Two small white signal lamps sit in the nose corners of a toy drone, and each needs a window. The lamp blinks for pairing and low battery, so it should be seen from the front and the side.

All depths run inward from the shell's outer face. The window sits in a round hole of 6.8 mm, half of it in each of two shells that close on its centre line. The hole opens to 8 mm at the face. The shell wall is 1.2 mm thick. Behind it, at 2.7 mm, stand two upright ribs with 7.2 mm between them. The lamp's board has its front at 5.0 mm. Just behind the wall, the shells' insides lie about 3.5 mm above and below the centre line. The lower shell's wall leans inward towards its bottom, though, so at a depth of 1.6 mm there is only about 2.5 mm of room below the centre line.

The window must not fall out, push in or turn. It meets knocks, grass and sunlight. We need 200,000 a year.

The shells close round the window, so they can hold it without glue. The body is a 6.6 mm disc with 0.1 mm of room all round. At its back a bar 9.0 x 3.4 x 1.1 mm forms two ears. They are wider than the hole and wider than the 7.2 mm between the ribs, so wall and ribs trap them front and back. The lens can still turn by about 12°, and it must not turn, so this need is missed. When the lens sits back against the ribs, the front of its ears is 1.6 mm deep, and a dipping ear meets the leaning wall only 2.5 mm below the centre line. The lower shell must get a step under each ear, from the rib forward to the wall, with its top 1.8 mm below the centre line. That leaves 0.1 mm under the ears and, with the room in the hole, a turn of about 3° at most. The lens itself can stay as it is.

The front is crowned by 0.6 mm and stands about 0.5 mm proud of the shell, which lets light out to the side. Polycarbonate passes the light and takes knocks better than acrylic would. Plain grades yellow and turn brittle in sunlight, so it must be a UV-stabilised one. The back is flat, so the mould parts there, and the gate sits on an ear, out of sight.

CAD program (build123d, mm):

```python
"""Nose lens. z = 0 is the shell's outer face and z points outward, so depths into the shell are negative; the ears lie along x."""

import math
from build123d import *

ADD = Mode.ADD
THIN = 1.1  # thickness of the ears
DRAFT = 1.0
LENS_D = 6.6
LENS_EARS, LENS_BACK = (9.0, 3.4), 2.6


def oblong(x0, x1, y0, y1, radius=0):
    return [(x0, y0, radius), (x1, y0, radius), (x1, y1, radius), (x0, y1, radius)]


def centred(width, length, x=0, y=0, radius=0):
    return oblong(x - width / 2, x + width / 2, y - length / 2, y + length / 2, radius)


def corners(outline):
    return zip([outline[-1], *outline[:-1]], outline, [*outline[1:], outline[0]])


def inset(outline, by):
    """The outline moved in by so much; a third number in a point is its corner radius."""
    hand = math.copysign(1, sum(a[0] * b[1] - b[0] * a[1] for a, b, _ in corners(outline)))
    moved = []
    for a, b, c in corners(outline):
        u, v = Vector(b[0] - a[0], b[1] - a[1]).normalized(), Vector(c[0] - b[0], c[1] - b[1]).normalized()
        step = Vector(-u.Y - v.Y, u.X + v.X) * (hand * by / (1 + u.dot(v)))
        rest = b[2:]
        if len(b) == 3 and b[2]:
            rest = (max(b[2] - by * hand * math.copysign(1, u.cross(v).Z), 0.2),)
        moved.append((b[0] + step.X, b[1] + step.Y, *rest))
    return moved


def sketch(outline, z=0, on=Plane.XY):
    """A face from corner points (x, y, radius)."""
    bends = []
    for a, b, c in corners(outline):
        at = Vector(b[0], b[1], z)
        u, v = (Vector(a[0], a[1], z) - at).normalized(), (Vector(c[0], c[1], z) - at).normalized()
        reach = (b[2] if len(b) > 2 else 0) / math.tan(math.radians(u.get_angle(v) / 2))
        bends.append((at + u * reach, at + v * reach, -u if reach > 1e-6 else None))
    edges = []
    for _, (start, end, way), following in corners(bends):
        edges += [Edge.make_tangent_arc(start, way, end)] if way else []
        edges.append(Edge.make_line(end, following[0]))
    return on * Face(Wire(edges))


def lean(height, draft=DRAFT):
    return abs(height) * math.tan(math.radians(draft))


def pad(outline, z0, z1, draft=DRAFT, mode=ADD, on=Plane.XY):
    """An outline at z0, drawn to z1; it narrows on the way by the draft."""
    return loft([sketch(outline, z0, on), sketch(inset(outline, lean(z1 - z0, draft)), z1, on)], ruled=True, mode=mode)


def domed(d, z0, z1, rise, at=(0, 0)):
    """A lens: a drafted disc from z0 to z1, crowned by so much."""
    top, rim = Vector(0, 0, z1 + rise), [Vector(d / 2 - lean(z1 - z0), 0, z1), Vector(d / 2, 0, z0), Vector(0, 0, z0)]
    section = Face(Wire([Edge.make_tangent_arc(top, (1, 0, 0), rim[0]), *map(Edge.make_line, rim, [*rim[1:], top])]))
    return revolve(Pos(*at) * section, Axis((*at, 0), (0, 0, 1)))


with BuildPart() as lens:
    domed(LENS_D, -LENS_BACK, -0.1, 0.6)
    pad(centred(*LENS_EARS, radius=0.5), -LENS_BACK, THIN - LENS_BACK, 0)

result = lens.part
```
